- Joins a small gear's output to a much wider cast arm link that slides over it.
- Datum: the gear's output face, z = 0, with z toward the link.
- Output: eight M3 threads on Ø54, evenly spaced from 22.5°; a pilot Ø33.94, 5 mm high; a Ø3 pin at 90° on Ø54, 3 mm proud.
- The gear's casing, Ø80 with its screw heads, reaches up to z = -10.
- Link: a Ø118 socket from its end at z = -28 to a stop at z = -6. The stop's bore is Ø96.
- Eight countersunk M4 screws, evenly spaced from 22.5°, come in radially through the link at z = -18. A Ø6 pin through the stop, at radius 53.5 and 180°, sets the angle.
- A cable mount needs an M3 thread at radius 36 and 0° on the link's side.
- Loads: 55 N m of torque and about 60 N m of bending.
- 300 a year.
- The link must sit firmly on its stop and still come off by hand.

The link's stop lies 6 mm below the output face, so a flat disc can't join them. The hub is shaped like a hat: a 7 mm crown bolts to the output, a 5.5 mm wall drops round the gear, and a rim fills the socket. The wall is 94 mm outside and 83 mm inside, so it passes the stop's 96 mm bore and clears the 80 mm casing.

It is turned from 7075-T6, a strong alloy for the M4 threads. The rim is 11 mm thick where they sit. At 55 N m each screw carries 55 / 0.059 / 8 = 117 N. Below the rim a 2 mm skirt completes the 22 mm length.

The rim is 117.92 mm in diameter, and its 0.08 mm of play lets the link slide off. Its threads lie 0.05 mm lower than the link's countersinks, so the screws pull the link onto its stop as they tighten. At a general tolerance of ±0.2 mm the screws could lift the link instead, so the hub's threads are to lie 12.05 ±0.02 mm below the rim's top, where the stop rests. The link's designer is asked to hold the countersinks to 12 ±0.02 mm below the stop. That leaves the threads at least 0.01 mm lower. An M4 screw can shift about 0.1 mm to each side in its thread, which can swallow that pull, so the link must also be pressed onto its stop while the screws are tightened.

Bending of 60 N m puts about 4 × 60 / (8 × 0.054) = 556 N on the worst M3, less than its preload.

The model, in CadQuery:

```python
"""Roll hub 17. The gear's output face, the brief's z = 0, lies at z = 38.5 here."""

import cadquery as cq

CLEARANCE = {2.5: 2.9, 3: 3.4, 4: 4.5, 5: 5.5, 10: 11}
DOWEL_D = 3
DOWEL_L = 12
DOWEL_LEAD_IN = 0.4
HUB_PLAY = 0.08
LEAD_IN = 0.5
FLANGE_T = 8
CAP_T = 4
WEB_T = 7
DOWEL_ANGLE = 90

gear_d = 80
gear_l = 26.5
out_pcd = 54
thread = 3
pilot_d = 34
tie_r = 36
out_screws = 8
rim_screws = 8  # round its roll hub
hub_rise = 13  # how far the roll hub's middle stands into the next link
face = FLANGE_T + gear_l + CAP_T  # where the driven link bears

HUB_H = 22
HUB_RIM = 11
HUB_SKIRT = (2, 5)
STOP_T = 5
HUB_PIN = 6
SLEEVE_WALL = 5.5
RADIAL_AT = 10
RADIAL_DRAW = 0.05  # the hub's threads lie lower than the link's countersinks: 12.05 below the rim's top, held within 0.02 either way
BAND_T = 3.5
GEAR_ROOM = 3

end_d = 136
hub_d = end_d - 2 * (BAND_T + SLEEVE_WALL)


def chamfered(profile):
    """(radius, z) corners of a closed profile of (diameter, z) or (diameter, z, chamfer)."""
    corners, out = [cq.Vector(p[0] / 2, p[1]) for p in profile], []
    for i, (p, here) in enumerate(zip(profile, corners)):
        sides = (corners[i - 1], corners[(i + 1) % len(corners)])
        out += [here + (side - here).normalized() * p[2] for side in sides] if len(p) > 2 else [here]
    return [(v.x, v.y) for v in out]


def turned(profile):
    return cq.Workplane("XZ").polyline(chamfered(profile)).close().revolve(360, (0, 0, 0), (0, 1, 0))


def reamed(d, depth):
    """Cutter for a dowel hole with a lead-in, down from the origin."""
    return turned([(0, 0), (d + 2 * DOWEL_LEAD_IN, 0), (d, -DOWEL_LEAD_IN), (d, -depth), (0, -depth)])


def hub_profile():
    c, d = LEAD_IN, hub_d - HUB_PLAY
    top, inside = face + WEB_T, hub_d - 2 * HUB_RIM
    brim = top - hub_rise
    foot = brim - HUB_H
    bore = gear_d + GEAR_ROOM
    crown = bore + 2 * SLEEVE_WALL
    skirt, hem = hub_d - 2 * HUB_SKIRT[0], foot + HUB_SKIRT[1]  # a thin wall from the rim down to the link's end
    return [
        (d, foot, c), (d, brim, 1), (crown, brim), (crown, top, 1),
        (pilot_d, top, 1), (pilot_d, face, c), (bore, face), (bore, brim - WEB_T, c),
        (inside, brim - WEB_T), (inside, hem, c), (skirt, hem), (skirt, foot, c),
    ]


def hub():
    """Bolted to a roll joint's output; the next link slides over its rim."""
    brim = face + WEB_T - hub_rise
    foot = brim - HUB_H
    part = turned(hub_profile())

    # The output's bolt circle and dowel hole, from the face that lies toward the gear
    output = cq.Workplane("XY", origin=(0, 0, face))
    part = part.cut(
        output.polarArray(out_pcd / 2, 180 / out_screws, 360, out_screws)
        .circle(CLEARANCE[thread] / 2)
        .extrude(WEB_T)
    )
    part = part.cut(
        reamed(DOWEL_D, WEB_T)
        .rotate((0, 0, 0), (1, 0, 0), 180)
        .translate((out_pcd / 2, 0, face))
        .rotate((0, 0, 0), (0, 0, 1), DOWEL_ANGLE)
    )
    part = part.cut(output.center(tie_r, 0).circle(3 / 2).extrude(WEB_T))

    rim_hole = (
        cq.Workplane("YZ", origin=(hub_d / 2, 0, foot + RADIAL_AT - RADIAL_DRAW))
        .circle(4 / 2)
        .extrude(-(HUB_RIM + 1))
    )
    for i in range(rim_screws):
        part = part.cut(rim_hole.rotate((0, 0, 0), (0, 0, 1), (i + 0.5) * 360 / rim_screws))

    # The dowel between a roll hub and its link's stop: it clocks the link and shares the torque
    return part.cut(reamed(HUB_PIN, DOWEL_L - STOP_T).translate((HUB_RIM / 2 - hub_d / 2, 0, brim)))


result = hub()
```
